Job: a cushion on each broad face of a wrapped battery, between the cell block and a thin stiff cover board.

Measure from the paper that covers the block's face. The paper rests on plastic lips with hollows between them; live metal lies as little as 0.5 mm below the lips. The cover board goes on the other side and must be held in place until it is taped.

The wrapped pack is 89.6 mm wide and 216.5 mm high, with edges rounded to 2.5 mm. Nothing stiff or thick should reach into the rounding. Between paper and board there is room for 1.5 mm at most.

A strap buckle of 40 x 30 mm presses on the board with up to 50 N. The pack is used from -10 to 35 °C. We build 30,000 packs a year, with two cushions in each.

The cushion has to even out a face of lips and hollows, so that the board lies flat and knocks are softened. Closed-cell EVA foam does this and takes up no water. Adhesive on both sides holds it to the paper, and the board to it, until the tape goes on.

It covers the whole flat area of the face: 89.6 - 5 = 84.6 mm by 216.5 - 5 = 211.5 mm. It stops where the rounding starts, so it does not bulge the edge.

The thickness is 1 mm, inside the 1.5 mm allowed. Even if the board spread nothing, the buckle would press with 50 / 1,200 = 0.042 MPa on average, and more over the lips. How far the foam settles under a strap left tight is to be tested.

A steel-rule die cuts it from sheet. The outline is a plain rectangle with 1 mm corner radii.

The model, in FreeCAD:

```python
"""Face foam."""

import FreeCAD as App
import Part
from FreeCAD import Vector

ROWS, COLUMNS, PITCH = 10, 4, 20.2
POCKET_D = 18.6
HOLDER_WALL = 1.2
HOLDER_W = (COLUMNS - 1) * PITCH + POCKET_D + 2 * HOLDER_WALL
HOLDER_H = (ROWS - 1) * PITCH + POCKET_D + 2 * HOLDER_WALL
PAD, SIDE_FOAM, LAMINATE, TAPE, INNER_FILM, OUTER_FILM = 1, 3, 0.5, 0.15, 0.15, 0.2
CORNER_R = 1
EDGE_R = 2.5
BAY_H = 11
W = HOLDER_W + 2 * (SIDE_FOAM + LAMINATE + TAPE + INNER_FILM + OUTER_FILM)
H = PAD + HOLDER_H + BAY_H + 2 * (LAMINATE + INNER_FILM + OUTER_FILM)
FLAT_W, FLAT_H = (size - 2 * EDGE_R for size in (W, H))
length = FLAT_W
width = FLAT_H
thickness = PAD

part = Part.makeBox(length, width, thickness, Vector(-length / 2, -width / 2, 0))
corners = [e for e in part.Edges if e.BoundBox.ZLength > thickness / 2]
result = part.makeFillet(CORNER_R, corners)

Part.show(result)
```
